Flying and falling concrete dents chromed piston rods, and a dented rod ruins its seal. This guard shields the rod of two cylinders on a demolition arm and travels with it. It mounts on a flat pad on the rod's end, 56 mm from the rod's axis, with two M8 threads side by side, 36 mm apart. The rod's eye begins 21 mm in front of those threads.

The rod is up to 45 mm thick and the barrel up to 92 mm. A guide pad on the barrel, 30 mm wide and 55.5 mm from the axis, steadies the free end. At full stroke the guard must still cover that pad, whose far edge is then 431 mm behind the threads. With the cylinder closed, that edge is as little as 46 mm behind them. On the 92 mm barrel a hose port then stands 448 mm behind them. On the other barrel, 82 mm thick, two ports have their middles 268 mm behind them, on the side away from the guard's back: they are 34 mm across and slant out at 45°, one to each side, to 57 mm from the axis. Make 120 a year.

A channel open on one side covers the rod's exposed side and both flanks. I bend it from 3 mm mild steel, which dents and can be beaten straight or replaced cheaply.

Inside it is 100 mm wide, so the 92 mm barrel passes with 4 mm on each side. The screws' play in their holes lets the free end swing 12 mm either way, so the guard must be centred on the barrel before they are tightened. The flanks are 80 mm high overall and reach 21 mm past the rod's axis, nearly to its far side. They also stiffen the long free end. Their edges pass the thinner barrel's two ports with 3.5 mm to spare, so they can't be much deeper.

The length is tight at both ends of the stroke. The guard runs 434 mm back from its screws: 3 mm more than it needs to cover the guide pad when extended, and 14 mm short of the hose port when closed. In front it stops 16 mm past the screws, clear of the eye. That makes 450 mm.

Two 9 mm holes at one end are its only fixing. The back slides over the barrel's pad with half a millimetre between them. With the cylinder fully out, that pad is under the free end, and a hit on the back goes into the two pads and not into the screws.

With the cylinder closed, the screws are the weak spot. The barrel's pad is then as little as 46 mm behind them, and the free end stands out 388 mm beyond it. A hit there pulls on the screws with 388 / 46 = 8.4 times its force, until the guard bends down onto the barrel. On the thinner barrel its flanks strike the two hose ports first, when the free end is 9 mm down; the back would have 15 mm to go. After such a hit, renew the screws, beat the guard straight and check those ports for damage and leaks.

The model, in CadQuery:

```python
"""Rod guard. The rod's axis is y = z = 0, with its eye toward +x and the pad toward +y. x = 0 is the guard's front end, 16 mm in front of the screws."""

import cadquery as cq

CLEAR = {3: 3.4, 4: 4.5, 5: 5.5, 6: 6.6, 8: 9, 10: 11, 12: 13.5, 16: 17.5, 20: 22}
ROD_GUARD_AT = 56
ROD_GUARD_T = 3
ROD_GUARD_IN = 50
ROD_GUARD_LIP = 80
ROD_GUARD_L = 450
ROD_GUARD_SCREWS = (-18, 18)

half, top = ROD_GUARD_IN + ROD_GUARD_T, ROD_GUARD_AT + ROD_GUARD_T
corner = (-ROD_GUARD_L, top - ROD_GUARD_LIP, 0)

channel = (
    cq.Workplane("XY", origin=corner)
    .box(ROD_GUARD_L, ROD_GUARD_LIP - ROD_GUARD_T, 2 * ROD_GUARD_IN, centered=(False, False, True))
    .edges("|X and >Y")
    .fillet(ROD_GUARD_T)
)

screws = (
    cq.Workplane("XZ", origin=(0, top, 0))
    .pushPoints([(-16, w) for w in ROD_GUARD_SCREWS])
    .circle(CLEAR[8] / 2)
    .extrude(ROD_GUARD_T)
)

result = (
    cq.Workplane("XY", origin=corner)
    .box(ROD_GUARD_L, ROD_GUARD_LIP, 2 * half, centered=(False, False, True))
    .edges("|X and >Y")
    .fillet(2 * ROD_GUARD_T)
    .cut(channel)
    .cut(screws)
)
```
